Two AA cells lie side by side in a toy's battery tray, facing opposite ways. At the closed end one contact joins them in series.

- It mounts on a plastic wall 1.18 mm thick at its top, which thickens slightly downward, by 0.6° on each side. Heights below are from 0.3 mm above the wall's top.
- The cells' centres are 4.15 mm down and 7.4 mm to each side of the middle.
- One cell touches with its plus button, 5.1 mm across. For the other, a coil spring 4.8 mm across is soldered on. Each cell presses with up to 4.7 N.
- Behind the wall the tray is solid from 3.8 mm down.
- On the cells' side the wall has a nib in the middle, 2.4 mm wide and standing 0.4 mm out, from 5.2 to 6.4 mm down, to latch the contact.
- It goes on from above, with no tools. Current is up to 0.7 A.
- 50,000 a year.

Brass C260 conducts, springs and takes solder, so a single folded strip can be contact and clip together. It is 0.3 mm thick, stamped and nickel plated.

The fold is 1.1 mm wide inside, so the 1.18 mm wall spreads it and the legs pinch. If the legs were parallel, though, the wall would spread the front leg's tip by only 0.12 mm. A bend that comes out 1° open takes away 0.13 mm there: the tip would no longer press, and that leg would pinch only near the bend, where the wall spreads it by just 0.04 mm. So each of the two bends is closed by 1° beyond parallel. The wall then spreads the front leg's tip by 0.25 mm, and a bend that comes out 1° open still leaves 0.12 mm. The front leg is 22 mm wide and 8 mm long. It covers the soldered spring, which reaches 9.8 mm to the side and 6.55 mm down, by more than 1 mm all round. The back leg is 3.5 mm long and stops 0.3 mm above the solid part of the tray.

Pinching alone might let the contact ride up when cells are changed. A window of 2.8 x 1.6 mm therefore clicks over the nib. It leaves 0.3 mm under the nib, so that scatter in punching and moulding can't keep it from snapping in, and 0.2 mm on each side. The legs' free corners are rounded by 0.5 mm.

The part in OpenSCAD (millimetres):

```openscad
/*
Bridge contact, drawn upside down: z = 0 is the top of the fold, z runs down the wall, and the cells are on -x.

WALL_TOP, CLIP_Z and NIB_Z are heights in the tray, over its seam, which lies 3.8 below the top of the fold.
*/

$fn = 96;

PLAY = 0.2;  // clearance of the window on each side of the nib; above the nib it is half as much
WALL_TOP = 3.5;
CONTACT_T = 0.3;
CONTACT_R = 0.3;
CONTACT_GAP = 1.1;
CONTACT_LEAN = 0.0175;  // slope of each leg before the clip goes on: its bend is closed by 1 degree beyond parallel
CONTACT_FRONT = 8;
BRIDGE_BACK = 3.5;
BRIDGE_W = 22;
NIB_W = 2.4;
NIB_H = 1.2;
NIB_Z = -2.6;
NIB_ROOM = 0.3;  // under the nib, with the bridge seated: more than punching and moulding scatter together
CLIP_Z = WALL_TOP + CONTACT_T;

NIB_WINDOW = [NIB_W + 2 * PLAY, NIB_ROOM + NIB_H + PLAY / 2];
NIB_DROP = CLIP_Z - NIB_Z + NIB_ROOM - NIB_WINDOW[1] / 2;  // from the clip's top to the middle of the window

// half a width, at the height z
function at(half, z) = half - CONTACT_LEAN * (z - CONTACT_R - CONTACT_T);

module rounded(r) {
    offset(r = r) offset(delta = -r) children();
}

module taper(half, bottom, top) {
    polygon([
        [-at(half, bottom), bottom], [at(half, bottom), bottom],
        [at(half, top), top], [-at(half, top), top]
    ]);
}

// Section of a U with its back on the x axis; its legs run past the given height.
module channel(height) {
    inner = CONTACT_GAP / 2;
    outer = inner + CONTACT_T;
    difference() {
        rounded(CONTACT_R + CONTACT_T) taper(outer, 0, height + 1);
        rounded(CONTACT_R) taper(inner, CONTACT_T, height + 2);
    }
}

// A profile in y and z, extruded along x.
module along_x(from, to) {
    translate([from, 0, 0])
        rotate([90, 0, 90])
            linear_extrude(to - from)
                children();
}

// Outline of a leg, with its free corners rounded.
module leg(width, height, r = 0.5) {
    hull() {
        translate([-width / 2, -1]) square([width, 1]);
        for (side = [-1, 1])
            translate([side * (width / 2 - r), height - r]) circle(r);
    }
}

// A strip folded to clip over a wall: the fold on z = 0, the cell's leg on -x.
module contact_clip(width, back) {
    intersection() {
        rotate([90, 0, 0])
            linear_extrude(width + 2, center = true)
                channel(CONTACT_FRONT);
        union() {
            along_x(-CONTACT_GAP, 0) leg(width, CONTACT_FRONT);
            along_x(-CONTACT_GAP - 1, CONTACT_GAP) leg(width, back);
        }
    }
}

difference() {
    contact_clip(BRIDGE_W, BRIDGE_BACK);
    along_x(-CONTACT_GAP, 0)
        translate([0, NIB_DROP])
            rounded(0.2) square(NIB_WINDOW, center = true);
}
```
